The crane's turntable has two upright side plates that carry the boom. This is the right one, 150 a year. The boom's heel and lift cylinder move between them, in a 590 mm gap.

Datum: x = 0 on the slewing axis, positive ahead; z = 0 on top of the turntable's base plate, whose front edge is at x = 700.
- Boom foot pin, 80 mm, at (-1350, 1458). A 20 mm reinforcing plate lies round it outside.
- Trunnion boss, 170 mm spigot, at (-300, 108).
- Counterweight shelf: top at z = 693, under the cheek from x = -1510 to -1030.
- Front web's outer face: (720, -97), (785, 38), (-125, 845). Rear web's: (-780, 15), (-1030, 353), (-1030, 663).
- Hose grommet for a 60 mm hole at (0, 528).

Worst case on this plate: 410 kN down at the trunnion and 360 kN up at the foot pin.

The foot pin pulls up behind the slewing axis while the trunnion pushes down near it. A broad plate leaning back joins the two points directly. I cut it from 25 mm S355, weld it to base, webs and shelf, and paint it.

The weakest level section is just under the shelf's top, at z = 693, where the plate steps in to x = -1030. It is about 1076 mm wide there, and its middle lies 858 mm ahead of the foot pin. Pull and bending add up to roughly 13 + 64 = 77 MPa, without help from the webs, which is under a quarter of the steel's yield point. Near z = 1180, where the plate is about 890 mm wide, they make roughly 60 MPa. The pin holes decide the thickness: 360 kN on 80 × 25 mm would be 180 MPa, and the 20 mm reinforcement brings it down to 100. At the trunnion, 410 kN on 170 × 25 mm is 96 MPa.

The outline follows the webs at front and rear, and a step stands on the shelf. At the front it drops past the base plate's edge to z = -97, to meet the web's lower lip.

The trunnion hole is 170.5 mm, so the boss slips in before welding. The foot hole is finished in line with the opposite plate's.

CAD program (CadQuery, mm):

```python
"""Right cheek. z = 0 is the ground, 1642 mm below the top of the base plate; y = 0 is the middle of the plate's thickness."""

import cadquery as cq

BIG_PIN = 80
DECK = 1490
SEAT_T = 45
FACING = 5.5
GROMMET = 60
CHEEK_HOSE = (0, 2170)
RING_LOW = DECK + SEAT_T - FACING
RING_H = 58
RING_STEP = 10
RING_PAD_T = 25 - FACING
BASE_T = 25
BASE_NOSE = 700
NOSE_LOW = 1545
BASE_LOW = RING_LOW + RING_H + RING_STEP + RING_PAD_T
BASE = BASE_LOW + BASE_T
CHEEK_T = 25
FOOT = (-1350, 3100)
TRUNNION = (-300, 1750)
TRUNNION_SPIGOT = 170
WEIGHT_TOP = 2305
SHELF_T = 30
SHELF = WEIGHT_TOP + SHELF_T
FRONT_WEB = [(720, NOSE_LOW), (785, 1680), (-125, 2487)]
BACK_WEB = [(-1030, WEIGHT_TOP), (-1030, 1995), (-780, BASE + 15)]
CHEEK = [(-770, BASE), (BASE_NOSE, BASE), (BASE_NOSE, NOSE_LOW), *FRONT_WEB[:2], (-890, 3165, 60), (-1500, 3205, 50), (-1490, 3050, 200), (-1390, 2820, 300),
         (-1400, 2570, 300), (-1510, SHELF), (-1030, SHELF), BACK_WEB[1]]

result = (
    cq.Workplane("XZ")
    .workplane(offset=-CHEEK_T / 2)
    .polyline([c[:2] for c in CHEEK])
    .close()
    .moveTo(*FOOT)
    .circle(BIG_PIN / 2)
    .moveTo(*TRUNNION)
    .circle((TRUNNION_SPIGOT + 0.5) / 2)
    .moveTo(*CHEEK_HOSE)
    .circle(GROMMET / 2)
    .extrude(CHEEK_T)
)

# a third number rounds that corner
for x, z, r in (c for c in CHEEK if len(c) == 3):
    result = result.edges("|Y").edges(cq.selectors.NearestToPointSelector((x, 0, z))).fillet(r)
```
